The base of our motion platform has a recess in its hollow rear edge, and I need the piece that fills it and holds the cable sockets. The edge is an arc of 1,750 mm radius, curving into the base. The recess is 600 mm long and 29.5 mm high, open behind for the harness.

Take the middle of the edge as datum. Twelve panel sockets with M16 × 1.5 bodies, 12 mm long, go in square to the edge, 17.5 mm above the recess's lower face. Their plugs are 21 mm across and are done up by hand, so leave about 25 mm between them. Three M5 × 16 screws come down through the base at 0 and ±184 mm, 10 mm behind the edge, and reach 11.5 mm into your piece. We also need an M5 earthing point on the outside. It sits indoors and sees only the tug of cables. We build 30 a year.

The sockets need a straight pull and a good earth, so I make a solid bar of 6061, milled from 30 mm plate to the same 1,750 mm arc as the edge. It lies flush with the base and is 599 mm long, 0.5 mm short of the recess at each end.

It is 20 mm deep, so the 12 mm socket bodies are held over their whole length. Plugs of 21 mm with 25 mm between them give a pitch of 46 mm; twelve holes then span 506 mm. I set them evenly about the middle, which puts each of the three fixing screws halfway between two sockets, to within about 1 mm, as the socket holes spread a little toward the back. At least 11.7 mm of metal is left between the holes. Above each socket hole 4 mm of bar is left.

The M5 earth hole is at 285 mm, beyond the last socket at 253 mm. The holes stand square to the arc, so they are drilled in a jig.

CAD program (FreeCAD, mm):

```python
"""Socket bar."""

import math
import FreeCAD as App
import Part
from FreeCAD import Vector

PITCH = {2.5: 0.45, 3: 0.5, 4: 0.7, 5: 0.8, 6: 1, 8: 1.25, 10: 1.5, 16: 1.5}
PLATE_T = 44
SIDE_AT, SIDE_R = 400, 1750  # the hollow sides: least distance from the centre, radius
COVER_SUNK = 4.5
PLUG_PITCH = 46
WELL_DEPTH = 34
BAR_L = 599
BAR_T = 20
BAR_THREAD = 13.5
BAR_SCREWS_X, BAR_EARTH_X = (-4 * PLUG_PITCH, 0, 4 * PLUG_PITCH), 285
ARC_AT = SIDE_AT + SIDE_R
BAR_H = WELL_DEPTH - COVER_SUNK
OUTWARD = App.Placement(Vector(0, 0, PLATE_T / 2), App.Rotation(Vector(1, 0, 0), -90))


def on_arc(radius, along):
    """A point of the base on an arc about the centre of the rear hollow side, so far from its middle toward +x."""
    return Vector(along, ARC_AT - math.sqrt(radius**2 - along**2), 0)


def arc_place(radius, along):
    """That point as a place, with x along the arc and y away from the base."""
    return App.Placement(on_arc(radius, along), App.Rotation(Vector(0, 0, 1), math.degrees(math.asin(along / radius))))


BAR = App.Placement(Vector(0, SIDE_AT, COVER_SUNK), App.Rotation())
BAR_HOLES = [on_arc(SIDE_R + BAR_T / 2, x) for x in BAR_SCREWS_X]
BAR_SOCKETS = [arc_place(SIDE_R, way * (k + 0.5) * PLUG_PITCH) * OUTWARD for way in (1, -1) for k in range(6)]  # from the middle out: power, signal
BAR_EARTH = arc_place(SIDE_R, BAR_EARTH_X) * OUTWARD


def drill_depth(size, thread):
    return thread + 2 * PITCH[size]


def plain_hole(d, depth, at=Vector(0, 0, 0)):
    return Part.makeCylinder(d / 2, depth, at, Vector(0, 0, -1))


def tapped_hole(size, thread, at):
    return [plain_hole(size, thread, at), plain_hole(size - PITCH[size], drill_depth(size, thread), at)]


inner = [on_arc(SIDE_R, x) - Vector(0, SIDE_AT, 0) for x in (-BAR_L / 2, 0, BAR_L / 2)]
outer = [on_arc(SIDE_R + BAR_T, x) - Vector(0, SIDE_AT, 0) for x in (BAR_L / 2, 0, -BAR_L / 2)]
profile = Part.Wire([
    Part.Arc(*inner).toShape(),
    Part.LineSegment(inner[-1], outer[0]).toShape(),
    Part.Arc(*outer).toShape(),
    Part.LineSegment(outer[-1], inner[0]).toShape(),
])
bar = Part.Face(profile).extrude(Vector(0, 0, BAR_H))

for places, d in ((BAR_SOCKETS, 16), ([BAR_EARTH], 5)):
    for place in places:
        hole = plain_hole(d, BAR_T + 2, Vector(0, 0, 1))
        bar = bar.cut(hole.transformed((BAR.inverse() * place).toMatrix()))
for p in BAR_HOLES:
    for hole in tapped_hole(5, BAR_THREAD, Vector(p.x, p.y - SIDE_AT, BAR_H)):
        bar = bar.cut(hole)

result = bar
Part.show(result)
```
